What we need is a free-running hub for the 236 mm front wheel of a child's tricycle.

Dimensions are from the wheel's centre plane. The hub turns on a fixed steel axle, 9.85 mm in diameter and 51 mm long, between two flat fork legs that touch the axle's ends. Eight 3 mm steel spokes start in the centre plane, evenly spaced on a rim bed of 108 mm radius, and lean 11.3° alternately to the left and right. They will be joined rigidly to the hub and get no tensioning.

The fork's two footrests are rated at 250 N each, so the wheel may carry 500 N. Speeds are those of a walk. Dust and some rain are to be expected, and the owner should be able to oil the bearing without taking the wheel out. 300 a year.

At 18 mm radius, spokes with this lean lie (108 − 18) × tan 11.3° = 18 mm from the centre plane. Two collars, 36 mm in diameter and 10 mm wide, stand there and take four spokes each. The spoke holes are 3.1 mm wide and 8 mm deep, for brazing.

A plain 10 mm bore gives 0.15 mm of play. Over a length of 50 mm, 500 N makes a pressure of only 500 / (10 × 50) = 1 MPa, so oiled steel on steel will do and no bearing is bought. The length also leaves 1 mm of side play between the legs. Short 24 mm bosses at the ends meet the fork, which keeps the collars off it.

Between the collars the barrel narrows to 20 mm, and a 3 mm oil hole at the waist leads to the bore. The hub is turned from mild steel and its bore reamed after brazing.

CAD program (CadQuery, mm):

```python
"""Front hub."""

from math import hypot
import cadquery as cq

# tyre, wire: diameters of tyre and spoke; collar: from the wheel's middle; boss: beyond the collar
WHEEL_R, TYRE, SPOKES, WIRE, COLLAR, BOSS, BORE = 118, 10, 8, 3, 18, 2, 10
SPOKE_PLAY = 0.1
SPOKE_DRILL = 8
COLLAR_D, COLLAR_W, COLLAR_EDGE = 36, 10, 2.5
BARREL_D, WAIST_D, BARREL_FILLET = 24, 20, 3
OIL_HOLE = 3

bed_r = WHEEL_R - TYRE
inner = COLLAR - COLLAR_W / 2
outer = COLLAR + COLLAR_W / 2
end = outer + BOSS


def spoke_hole(k):
    """Drilling for spoke k, along its line from the rim's bed; the spokes take the two collars in turn."""
    z = COLLAR * (-1) ** k
    run = bed_r - COLLAR_D / 2
    mouth = cq.Plane(origin=(COLLAR_D / 2, 0, z), xDir=(0, 1, 0), normal=(run, 0, -z))
    return (
        cq.Workplane(mouth)
        .circle((WIRE + SPOKE_PLAY) / 2)
        .extrude(SPOKE_DRILL, both=True)
        .rotate((0, 0, 0), (0, 0, 1), 360 * k / SPOKES)
    )


# (r, z): a waisted barrel between two collars
hub = (
    cq.Workplane("XZ")
    .moveTo(0, -end)
    .lineTo(BARREL_D / 2, -end)
    .lineTo(BARREL_D / 2, -outer)
    .lineTo(COLLAR_D / 2, -outer)
    .lineTo(COLLAR_D / 2, -inner)
    .lineTo(BARREL_D / 2, -inner)
    .threePointArc((WAIST_D / 2, 0), (BARREL_D / 2, inner))
    .lineTo(COLLAR_D / 2, inner)
    .lineTo(COLLAR_D / 2, outer)
    .lineTo(BARREL_D / 2, outer)
    .lineTo(BARREL_D / 2, end)
    .lineTo(0, end)
    .close()
    .revolve(360, (0, 0), (0, 1))
)
hub = (
    hub.edges("%CIRCLE")
    .filter(lambda e: abs(e.radius() - COLLAR_D / 2) < 0.01)
    .fillet(COLLAR_EDGE)
)
hub = (
    hub.edges("%CIRCLE")
    .filter(lambda e: abs(e.radius() - BARREL_D / 2) < 0.01 and abs(e.Center().z) < COLLAR)
    .fillet(BARREL_FILLET)
)

hub = hub.cut(cq.Workplane("XY").circle(BORE / 2).extrude(end + 1, both=True))
for k in range(SPOKES):
    hub = hub.cut(spoke_hole(k))

result = hub.cut(cq.Workplane("YZ").circle(OIL_HOLE / 2).extrude(WAIST_D))
```
